Forty times a year we bolt a two-blade carbon propeller to an electric motor, and something must spread the screws' force over its hub. The hub's outer face is flat and 62 mm across, with a 16 mm bore at its centre and four holes for M6 cap screws, heads 10 mm across, on a 40 mm circle. The motor turns at up to 4,500 rpm with a peak torque of 30 N m, which passes by friction between hub and motor, and the propeller may pull on the screws with 440 N. It runs outdoors.

Friction sets the clamping force. At 20 mm radius and a friction of 0.15, 30 N m needs 30 / (0.15 × 0.02) = 10 kN. The propeller's pull can take 0.44 kN off that, so the screws must give at least 10.44 kN, or 2.6 kN each. Straight under a 10 mm head that is over 50 MPa on the carbon, under which the resin can creep and the screws go slack. A plate over most of the face brings the average below 5 MPa. The force doesn't spread evenly, though: 3 mm of plate widens each head's 10 mm to some 16 mm, and there the carbon still bears about 16 MPa, less than a third of what it would bear without the plate.

It is a plain disc of 6061, 56 mm across and 3 mm thick. It stays inside the hub's edge and leaves 3 mm beyond the screw heads. The centre hole matches the hub's 16 mm bore, and the four holes are 6.6 mm. Everything is symmetric about the axis, so it adds no imbalance at 4,500 rpm. A laser cuts it from sheet; tumbling takes off the burrs that would mark the carbon, and anodising protects it outdoors.

The part in CadQuery (millimetres):

```python
"""Propeller clamp."""

import math
import cadquery as cq

PROP_PCD = 40
PROP_PILOT = 16
CLAMP_D, CLAMP_T = 56, 3


result = (
    cq.Workplane("XY")
    .circle(CLAMP_D / 2)
    .circle(PROP_PILOT / 2)
    .extrude(CLAMP_T)
    .cut(
        cq.Workplane("XY")
        .rect(PROP_PCD / math.sqrt(2), PROP_PCD / math.sqrt(2), forConstruction=True)
        .vertices()
        .circle(3.3)
        .extrude(CLAMP_T)
    )
)
```
